Buoyancy for the top of an underwater vehicle; it also carries the handle. Datum: centreline, mm aft of the bow ring (y), mm above ground (z).
- Net lift 11 to 12 N, down to 50 m.
- Hull below: axis z 94, 110 diameter; 115 ahead of y 23 and behind y 273.
- Two hoops at y 65 and 264: 15 long, radius 61, ears and screws up to z 120.
- Side plates from 58 to 66 off centre, top at z 110, but 132 from y 116 to 158.
- Four 6 mm pillars at ±62, y 35 and 279, end at z 150; M4 screws with 12 mm washers.
- Lift thrusters at ±107, y 137, radius 38, ducts up to z 124; their jets, of radius 34, blow upward past it.
- Handle: two M6 screws from below at y 109 and 211, in 10 mm sleeves 16 long, with 18 mm washers; 100 N.
- 500 a year.

The lift sets the volume. Rigid polyurethane foam of 0.2 g/cm³, good to 90 m, gives about 7.8 N a litre, so I need some 1.5 litres. It is cast in a shut mould that parts along the underside, then drilled, sealed and painted.

The body is 308 mm long and up to 182 wide, with its deck at z 166. Its underside follows the hull: a 112 mm tunnel, opened to 117 toward the flanges, pockets that clear the hoops' crowns by 1 mm, and a relief at z 132 over the raised plates. Round notches of 41 mm radius let the thrusters' jets pass. Pockets 17 mm long at the foot would narrow with their draft to 15.4 mm at the crowns and leave the 15 mm hoops only 0.2 mm fore and aft, too little for cast and painted foam. So they start at 18.6 mm and keep 17 mm at the crowns, which leaves 1 mm at each end. Their mouths flare by only 1 mm a side, so that 1.5 mm of foam stays between them and the rear pillars' holes.

Foam creeps under screws, so the M4 screws tighten on the pillars and the handle's on sleeves. The pillars' 6.5 mm holes reach 65.25 mm off centre. With a foot flush with the side plates, at 66 mm, they would cut into the 2 mm rounding of its outer edge. The foam outboard would run out to nothing there and be only 1.1 mm thick just above the rounding, so it would break out under the drill. The foot's outer edge therefore lies 68 mm off centre, for a wall of 0.9 mm at the very bottom and 2.9 mm above the rounding. At 100 N each handle washer presses 50 N on 173 mm², or 0.3 MPa. Outer walls have 1.5 degrees of draft, and the deck's edge a 14 mm radius.

CAD program (CadQuery, mm):

```python
"""Float."""

from math import acos, atan2, cos, dist, pi, radians, sin, tan

import cadquery as cq

DRAFT = 0.7
HULL_Z = 94
PLATE_T, PLATE_X = 8, 58
PLATE_OUT = PLATE_X + PLATE_T
PLATE_MID = PLATE_X + PLATE_T / 2
RAIL_Z = (79, 110)
CLAMP_Y = (65, 264)
CLAMP_W = 15
CLAMP_OUT_R = 61
FLOAT_Y, FLOAT_W, FLOAT_BOW_W, FLOAT_TOP = (6, 314), 182, 175, 166
FLOAT_EDGE_Z, FLOAT_KNEE, FLOAT_KNEE_R = 145, (69, 128), 20
FLOAT_FOOT_X = PLATE_OUT + 2  # keeps a wall outboard of the pillars' holes
FLOAT_CORNER, FLOAT_ROUND, FLOAT_RIM_ROUND, FLOAT_DRAFT = 19, 14, 3, 1.5
NOTCH_X, NOTCH_Y, NOTCH_R, NOTCH_BLEND = 109, 143, 41, 16
RELIEF_Y, RELIEF_Z, RELIEF_SLOPE, RELIEF_R = (90, 238), 132, 16, 6
FLOAT_BORE, FLOAT_GAP, EAR_NOTCH_Z = 117, 1, 120.5
TUNNEL_D, TUNNEL_Y, TUNNEL_RAMP = 112, (23, 248), 3  # between the flanges the float comes close to the tube
FLOAT_SCREW_Y, FLOAT_SPOT_D = (35, 279), 16
PILLAR_LEN = 40
PILLAR_HOLE = 6.5
FLOAT_SPOT_Z = RAIL_Z[1] + PILLAR_LEN
HANDLE_Y = 160
HANDLE_SPAN = 102
COLLAR_D, COLLAR_H, COLLAR_BLEND, HANDLE_SPOT_D, HANDLE_SPOT_Z = 16.5, 6, 1.5, 20, 156
WIDE_WASHER = (6.4, 18, 1.6)
SLEEVE_HOLE = 10.2
HANDLE_Z = FLOAT_TOP + COLLAR_H + WIDE_WASHER[2]
SIDES = (1, -1)


def taper(length, angle=DRAFT):
    return length * tan(radians(angle))


FLOAT_PATTERN = [(side * PLATE_MID, y) for y in FLOAT_SCREW_Y for side in SIDES]


def outline(points):
    """A closed sketch through (x, y) or (x, y, corner radius)."""
    corners = [p[:2] for p in points]
    sketch = cq.Sketch().polygon([*corners, corners[0]])
    for x, y, radius in (p for p in points if len(p) > 2):
        sketch = sketch.reset().vertices(cq.selectors.NearestToPointSelector((x, y, 0))).fillet(radius)
    return sketch.reset()


def mirrored(points):
    return [*points, *[(-p[0], *p[1:]) for p in reversed(points)]]


def cone(d, end_d, start, end):
    axis = cq.Vector(*end) - cq.Vector(*start)
    return cq.Solid.makeCone(d / 2, end_d / 2, axis.Length, cq.Vector(*start), axis)


def about(size, centre=0):
    return centre - size / 2, centre + size / 2


def float_plan(z, side):
    """One side of the plan at height z, drafted from the widest line and notched for the lift thruster's jet."""
    grow = taper(FLOAT_EDGE_Z - z, FLOAT_DRAFT)
    flare = atan2((FLOAT_W - FLOAT_BOW_W) / 2, NOTCH_Y - FLOAT_Y[0])
    inset, reach = NOTCH_X - FLOAT_W / 2, NOTCH_R + NOTCH_BLEND
    fore = acos((inset * cos(flare) + NOTCH_BLEND) / reach) - flare
    aft = -acos((inset + NOTCH_BLEND) / reach)
    bow_x = FLOAT_BOW_W / 2 + FLOAT_CORNER * (tan(flare) - 1 / cos(flare))

    # centre, radius (negative where hollow), start and end angle
    rounds = [
        (bow_x, FLOAT_Y[0] + FLOAT_CORNER, FLOAT_CORNER, -pi / 2, -flare),
        (NOTCH_X - reach * cos(fore), NOTCH_Y - reach * sin(fore), NOTCH_BLEND, -flare, fore),
        (NOTCH_X, NOTCH_Y, -NOTCH_R, fore, aft),
        (NOTCH_X - reach * cos(aft), NOTCH_Y - reach * sin(aft), NOTCH_BLEND, aft, 0),
        (FLOAT_W / 2 - FLOAT_CORNER, FLOAT_Y[1] - FLOAT_CORNER, FLOAT_CORNER, 0, pi / 2),
    ]

    last = (0, FLOAT_Y[0] - grow)
    plan = cq.Workplane("XY", origin=(0, 0, z)).moveTo(*last)
    for x, y, r, a0, a1 in rounds:
        start, middle, end = [
            (side * (x + (r + grow) * cos(a)), y + (r + grow) * sin(a)) for a in (a0, (a0 + a1) / 2, a1)
        ]
        if dist(last, start) > 1e-6:
            plan = plan.lineTo(*start)
        plan = plan.threePointArc(middle, end)
        last = end
    return plan.lineTo(0, FLOAT_Y[1] + grow).close().val()


def float_top():
    """What the upper mould shapes: deck, sides and the handle's collars."""
    starboard, port = [
        cq.Solid.makeLoft([float_plan(HULL_Z, side), float_plan(FLOAT_TOP, side)], True) for side in SIDES
    ]
    top = cq.Workplane(obj=starboard).union(port).faces(">Z").edges().fillet(FLOAT_ROUND)
    for y in about(HANDLE_SPAN, HANDLE_Y):
        top = top.union(cone(COLLAR_D, COLLAR_D - 2 * taper(COLLAR_H, FLOAT_DRAFT), (0, y, FLOAT_TOP), (0, y, FLOAT_TOP + COLLAR_H)))
    top = (
        top.edges("%CIRCLE")
        .filter(lambda edge: abs(edge.radius() - COLLAR_D / 2) < 0.01)
        .fillet(COLLAR_BLEND)
    )
    for x, y in FLOAT_PATTERN:
        top = top.cut(cone(FLOAT_SPOT_D, FLOAT_SPOT_D - 2 * taper(FLOAT_TOP - FLOAT_SPOT_Z, FLOAT_DRAFT), (x, y, FLOAT_TOP), (x, y, FLOAT_SPOT_Z)))
    return top


def float_underside(margin=20):
    """All that lies above the lower mould: cheeks, hull tunnel, clamp pockets and the relief amidships."""
    wide, high, long = FLOAT_W / 2 + margin, HANDLE_Z + margin, FLOAT_Y[1] - FLOAT_Y[0] + 2 * margin
    (r0, r1), foot = RELIEF_Y, RAIL_Z[1]
    rise = (FLOAT_EDGE_Z - FLOAT_KNEE[1]) / (FLOAT_W / 2 - FLOAT_KNEE[0])

    half, mouth = CLAMP_W / 2 + FLOAT_GAP + taper(HULL_Z + CLAMP_OUT_R - foot, 1), FLOAT_GAP  # the draft leaves the whole gap at the hoops' crowns
    wedge = (
        cq.Workplane("YZ")
        .placeSketch(outline(mirrored([(half + 2 * mouth, foot - mouth), (half, foot + mouth), (half - taper(FLOAT_TOP - foot, 1), FLOAT_TOP)])))
        .extrude(wide, both=True)
    )
    pocket = (
        cq.Workplane("XZ", origin=(0, 0, HULL_Z))
        .circle(CLAMP_OUT_R + FLOAT_GAP)
        .extrude(CLAMP_W, both=True)
        .union(cq.Workplane("XY", origin=(0, 0, HULL_Z)).box(2 * wide, 2 * CLAMP_W, 2 * (EAR_NOTCH_Z - HULL_Z)))
        .intersect(wedge)
    )

    under = (
        cq.Workplane("XZ", origin=(0, FLOAT_Y[0] - margin, 0))
        .placeSketch(outline(mirrored([(FLOAT_FOOT_X, foot, 2), (*FLOAT_KNEE, FLOAT_KNEE_R), (wide, FLOAT_EDGE_Z + rise * margin), (wide, high)])))
        .extrude(-long)
    )
    tunnel = [(FLOAT_BORE, FLOAT_Y[0] - margin), (FLOAT_BORE, TUNNEL_Y[0]), (TUNNEL_D, TUNNEL_Y[0] + TUNNEL_RAMP), (TUNNEL_D, TUNNEL_Y[1] - TUNNEL_RAMP), (FLOAT_BORE, TUNNEL_Y[1]), (FLOAT_BORE, FLOAT_Y[1] + margin)]
    under = under.cut(
        cq.Workplane("YZ", origin=(0, 0, HULL_Z))
        .polyline([(tunnel[0][1], 0), *[(y, -d / 2) for d, y in tunnel], (tunnel[-1][1], 0)])
        .close()
        .revolve(360, (0, 0, 0), (1, 0, 0))
    )
    relief = outline([(r0 - RELIEF_R, HULL_Z), (r1 + RELIEF_R, HULL_Z), (r1 + RELIEF_R, foot - 1), (r1, foot - 1, RELIEF_R),
                      (r1 - RELIEF_SLOPE, RELIEF_Z, RELIEF_R), (r0 + RELIEF_SLOPE, RELIEF_Z, RELIEF_R), (r0, foot - 1, RELIEF_R), (r0 - RELIEF_R, foot - 1)])
    under = under.cut(cq.Workplane("YZ").placeSketch(relief).extrude(wide, both=True))
    for y in CLAMP_Y:
        under = under.cut(pocket.translate((0, y, 0)))
    for y in about(HANDLE_SPAN, HANDLE_Y):
        under = under.cut(cone(HANDLE_SPOT_D, HANDLE_SPOT_D + 2 * taper(HANDLE_SPOT_Z - foot, FLOAT_DRAFT), (0, y, HANDLE_SPOT_Z), (0, y, foot)))
    return under


def float_moulding():
    top, under = float_top(), float_underside()
    skins = [half.shells().val() for half in (top, under)]

    def on_rim(edge):
        middle = cq.Vertex.makeVertex(*edge.positionAt(0.5).toTuple())
        return all(skin.distance(middle) < 0.001 for skin in skins)

    return top.intersect(under).edges().filter(on_rim).fillet(FLOAT_RIM_ROUND)


pillar_holes = (
    cq.Workplane("XY", origin=(0, 0, HULL_Z))
    .pushPoints(FLOAT_PATTERN)
    .circle(PILLAR_HOLE / 2)
    .extrude(FLOAT_TOP - HULL_Z)
)
sleeve_holes = (
    cq.Workplane("XY", origin=(0, 0, HULL_Z))
    .pushPoints([(0, y) for y in about(HANDLE_SPAN, HANDLE_Y)])
    .circle(SLEEVE_HOLE / 2)
    .extrude(HANDLE_Z - HULL_Z)
)
buoy = float_moulding().cut(pillar_holes).cut(sleeve_holes)

result = buoy
```
